The operator of a welding cell starts and stops it from a box of push buttons. Your part holds that box at hand height.

From the floor up: an 8 mm steel foot plate, then your part, then the underside of the box at 825 mm. The box is sheet steel, 200 x 150 mm and 100 mm high. Both foot plate and box floor have a 40 mm hole on the same vertical axis, because the cables come up out of the floor and must not be seen or kicked. Your part is welded to both.

People lean on the box. Take 300 N sideways at its top, 925 mm above the floor. It shouldn't feel shaky, since one of the buttons is the stop. Thirty a year.

A square tube hides the cables, welds flat to both plates and needs only two saw cuts. I take S235 box section, 60 x 60 x 2 mm, cut to 817 mm.

The size comes from the leaning load. At the foot it gives 300 N x 0.917 m = 275 N m. With a section modulus of about 8,400 mm³ that is 33 MPa, so strength isn't the question. The box moves about 1.5 mm, which feels firm. The 56 mm inside also clears the 40 mm cable holes all round, so the weld runs well outside them.

There are no holes or fittings in the tube itself, and nothing for sleeves to catch on. It is powder coated after welding, together with foot and box.

The part in CadQuery (millimetres):

```python
"""Button post. It stands on z = 0, the top of the foot plate, 8 mm above the floor."""

import cadquery as cq

BUTTON_FOOT_T = 8
BUTTON_BOX_Z = 825

w, h, wall, length = 60, 60, 2, BUTTON_BOX_Z - BUTTON_FOOT_T  # along z
bore = (
    cq.Workplane("XY")
    .rect(w - 2 * wall, h - 2 * wall)
    .extrude(length)
    .edges("|Z")
    .fillet(wall)
)
result = (
    cq.Workplane("XY")
    .rect(w, h)
    .extrude(length)
    .edges("|Z")
    .fillet(2 * wall)
    .cut(bore)
)
```
